The rear wall of a bench ultrasonic cleaner's case, 4,000 a year, stands between two 1 mm end walls, 518 mm apart inside, its outside face flush with their rear edges. From its centre line and underside, the top edge is at 306.5 mm and enters a rubber trim with a 1 mm slot and 3 mm legs, which runs on along the end walls and brings down up to 200 N from the full tank; a base plate is held from below by four M4 screws at ±70 and ±212 mm, 11 mm in from the outside face; and a snap-in C14 inlet for 1 mm panels, cut-out 27.5 × 47.5 mm, sits 72 mm up and 222 mm to the right, seen from behind. The wall must admit up to 29 m³/h of cooling air, shed spilt detergent, keep out a 12 mm finger and carry the case's earth.

Both the inlet's snaps and the trim's slot want a 1 mm wall, so I use 1 mm 304 stainless, which also resists the detergent and takes a welded earth stud. It is turret punched and folded: the turret forms the louvres along with the holes.

Flanges 16 mm deep lie inside the end walls for spot welding. They stop 6 mm below the top edge, because the trim's slot takes one sheet, not two, and its legs reach down 3 mm. An 18 mm lip turns in at the bottom, with 5.4 mm holes for M4 clinch nuts, since nobody can hold a loose nut once the base is on. The tank's load is slight, even across louvres and inlet: 200 / (306 × 1) = 0.7 MPa.

Fifteen louvres open downward, so water runs over them. Each leaves a gap 4 mm wide and about 54 mm long, 3,240 mm² in all. Air passes them at up to 0.0081 / 0.00324 = 2.5 m/s.

The model, in FreeCAD:

```python
"""Back panel, placed as in the case: its underside is at z = 16, its outside face at y = 158, and +x points left seen from behind."""

import FreeCAD as App
import Part
from FreeCAD import Vector

SHEET, BEND_R = 1, 1
CASE_L, CASE_W = 520, 316
FOOT_H = 15
CASE_Z = FOOT_H + SHEET
LIP, LIP_SCREW = 18, 11  # lower lips with M4 clinch nuts
LONG_SCREWS = (-212, -70, 70, 212)
LAP, LAP_SHORT = 16, 6  # spot-welded flanges of the back
LOUVRE_L, LOUVRE_W, LOUVRE_H, LOUVRE_PITCH = 60, 8, 5, 12  # they open downward and shed what runs down the wall
BACK_VENTS, LOUVRES = [(x, 68) for x in (-120, 110, 180)], 5
INLET_AT, INLET_CUT = (-222, 88), (27.5, 47.5, 1)  # IEC 60320 C14 with switch and fuse
SEAL_WEB = 1.5
RIM_Z = 325
CASE_TOP = RIM_Z - SHEET - SEAL_WEB
CLINCH_M4 = 5.4
BACK = CASE_W / 2


def rounded(box, radius, centres):
    """Fillet the edges that have their middles at the given points."""
    edges = [e for e in box.Edges if any(e.CenterOfMass.isEqual(p, 1e-4) for p in centres)]
    return box.makeFillet(radius, edges)


def folded(width, depth, height):
    """A channel that opens toward -y; the outside of its web lies on y = 0."""
    x = width / 2
    outer = Part.makeBox(width, depth, height, Vector(-x, -depth, 0))
    outer = rounded(outer, BEND_R + SHEET, [Vector(s * x, 0, height / 2) for s in (-1, 1)])
    x -= SHEET
    inner = Part.makeBox(2 * x, depth - SHEET, height, Vector(-x, -depth, 0))
    inner = rounded(inner, BEND_R, [Vector(s * x, -SHEET, height / 2) for s in (-1, 1)])
    return outer.cut(inner)


def lipped_wall(length, height, screws):
    """A wall along x with a lower lip that turns in toward -y, with holes for its nuts."""
    outer = Part.makeBox(length, LIP, height, Vector(-length / 2, -LIP, 0))
    outer = rounded(outer, BEND_R + SHEET, [Vector(0, 0, 0)])
    inner = Part.makeBox(length, LIP - SHEET, height - SHEET, Vector(-length / 2, -LIP, SHEET))
    inner = rounded(inner, BEND_R, [Vector(0, -SHEET, SHEET)])
    holes = [Part.makeCylinder(CLINCH_M4 / 2, SHEET, Vector(x, -LIP_SCREW, 0)) for x in screws]
    return outer.cut(inner).cut(holes)


WALL_Z = CASE_Z + BEND_R + SHEET
LONG_LIP = CASE_L - 2 * (BEND_R + 2 * SHEET)


def louvre_hood():
    """Stands out toward +y, open along its lower edge."""
    x, z = LOUVRE_L / 2, LOUVRE_W / 2
    front = Part.makePolygon([
        Vector(-x, 0, -z),
        Vector(x, 0, -z),
        Vector(x - LOUVRE_H, LOUVRE_H, -z),
        Vector(-x + LOUVRE_H, LOUVRE_H, -z),
        Vector(-x, 0, -z),
    ])
    side = Part.makePolygon([
        Vector(-x, 0, -z),
        Vector(-x, LOUVRE_H, -z),
        Vector(-x, 0, z),
        Vector(-x, 0, -z),
    ])
    block = Part.Face(front).extrude(Vector(0, 0, LOUVRE_W))
    slope = Part.Face(side).extrude(Vector(LOUVRE_L, 0, 0))
    return block.common(slope)


back = folded(CASE_L - 2 * SHEET, LAP, CASE_TOP - WALL_Z - 2 * LAP_SHORT)
back.translate(Vector(0, BACK, WALL_Z + LAP_SHORT))
wall = lipped_wall(LONG_LIP, CASE_TOP - CASE_Z, LONG_SCREWS)
wall.translate(Vector(0, BACK, CASE_Z))
back = back.fuse(wall).removeSplitter()

inlet_x, inlet_z = INLET_AT
inlet_w, inlet_h, inlet_r = INLET_CUT
inlet = Part.makeBox(
    inlet_w, SHEET, inlet_h,
    Vector(inlet_x - inlet_w / 2, BACK - SHEET, inlet_z - inlet_h / 2),
)
inlet = rounded(inlet, inlet_r, [
    Vector(inlet_x + i * inlet_w / 2, BACK - SHEET / 2, inlet_z + j * inlet_h / 2)
    for i in (-1, 1) for j in (-1, 1)
])
back = back.cut(inlet)

hood = louvre_hood()
places = [
    Vector(x, BACK, z + (i - (LOUVRES - 1) / 2) * LOUVRE_PITCH)
    for x, z in BACK_VENTS for i in range(LOUVRES)
]
back = back.fuse([hood.translated(p) for p in places]).removeSplitter()
back = back.cut([hood.translated(p - Vector(0, SHEET, 0)) for p in places])

result = back.removeSplitter()
Part.show(result)
```
